This plate sets the working depth of a soil harrow. A roller arm pivots on the frame, with the roller 890 mm behind the pivot, and soil pushes the arm up against a pin in your plate.

Measured from the pivot: the arm's top edge lies 62 mm above its centre line. The pin has a 16 mm shank and a 24 mm collar that rests on that edge. The arm must stop anywhere from 11.7 degrees below level to 3.3 above, in steps of 25 mm or less at the roller. The pin pushes up with 17 kN.

When the harrow is lifted, a 24 mm bush on the arm, 568 mm back and 25 mm above the centre line, must land on your plate at 12.2 degrees below level.

The frame's 10 mm end plate offers a vertical rear edge, 465 mm back, from 76 mm below the pivot to 170 above. The plate runs in a 20 mm slot in the arm; leave 5 mm of it for the pin's clip. Mud, outdoors. 600 a year.

Steps of 25 mm at 890 mm allow 1.6 degrees, so I take 1.5, which is 23 mm. In a single row 535 mm from the pivot, the holes would stand 14 mm apart, less than their own 16.5 mm. They therefore go in two staggered rows, at 535 and 512 mm, with more than 8 mm of steel between holes. Eleven holes cover the range asked for; six more continue upward in the same steps.

The plate is 12 mm S355. The pin bears on it with 17,000 / (16 × 12) = 89 MPa, and 8 mm of the slot stays free for clip and play. The outer edge is an arc round the pivot, so the arm's bush passes it at every angle. At the bottom a toe 30 mm deep stands out past that arc and catches the bush when the harrow is lifted.

It is laser cut in one piece, welded to the end plate's rear edge and painted.

CAD program (CadQuery, mm):

```python
"""Depth plate.

Drawn in the harrow's coordinates, y forward and z up: the arm's pivot stands at y = 150, z = 415.
Lifts of the arm count from 5.7 degrees below level.
"""

import math
import cadquery as cq

END_REAR = -315
ARM_PIVOT = (150, 415)
ARM_DROP = 5.7
ARM_W = 124
DEPTH_T = 12
DEPTH_ROWS = (535, 512)
DEPTH_RIM = 554
DEPTH_TOP = 622
DEPTH_STEP = 3
DEPTH_HOLE = 16.5
DEPTH_COLLAR = 24
ARM_HOLES, STOP_D, ARM_FALL, TOE_H = [(-568, 25), (-568, -30)], 24, -6.5, 30  # with the harrow lifted, the bush at the first of these holes lands on the plate's toe


def on_arm(point, lift):
    """Where a point of the roller arm lies, with the arm lifted by so many degrees."""
    a = math.radians(ARM_DROP - lift)
    x, y = point
    return (
        ARM_PIVOT[0] + x * math.cos(a) - y * math.sin(a),
        ARM_PIVOT[1] + x * math.sin(a) + y * math.cos(a),
    )


def depth_hole(row, step):
    """A hole of the depth plate, whose pin stops the arm so many steps up; the inner row is staggered."""
    v = (ARM_W + DEPTH_COLLAR) / 2
    return on_arm((-math.sqrt(DEPTH_ROWS[row] ** 2 - v**2), v), DEPTH_STEP * (step - row / 2))


def rim(z):
    """The point of the plate's round rim at a height."""
    return (ARM_PIVOT[0] - math.sqrt(DEPTH_RIM**2 - (z - ARM_PIVOT[1]) ** 2), z)


def corner(y, z):
    """Selects the edge through the plate's thickness at a corner of its outline."""
    return cq.selectors.NearestToPointSelector((DEPTH_T / 2, y, z))


y, z = on_arm(ARM_HOLES[0], ARM_FALL)
tip, toe = y - 15, z - STOP_D / 2

plate = (
    cq.Workplane("YZ")
    .moveTo(END_REAR, toe - TOE_H)
    .lineTo(END_REAR, DEPTH_TOP)
    .lineTo(*rim(DEPTH_TOP))
    .threePointArc(rim(ARM_PIVOT[1]), rim(toe))
    .lineTo(tip, toe)
    .lineTo(tip, toe - TOE_H)
    .close()
    .extrude(DEPTH_T)
)
plate = plate.edges("|X").edges(corner(*rim(DEPTH_TOP))).fillet(12)
plate = plate.edges("|X").edges(corner(tip, toe)).fillet(5)
plate = plate.edges("|X").edges(corner(tip, toe - TOE_H)).fillet(12)

holes = (
    cq.Workplane("YZ")
    .pushPoints([depth_hole(row, step) for row in (0, 1) for step in range(-2 + row, 7)])
    .circle(DEPTH_HOLE / 2)
    .extrude(DEPTH_T)
)

result = plate.cut(holes)
```
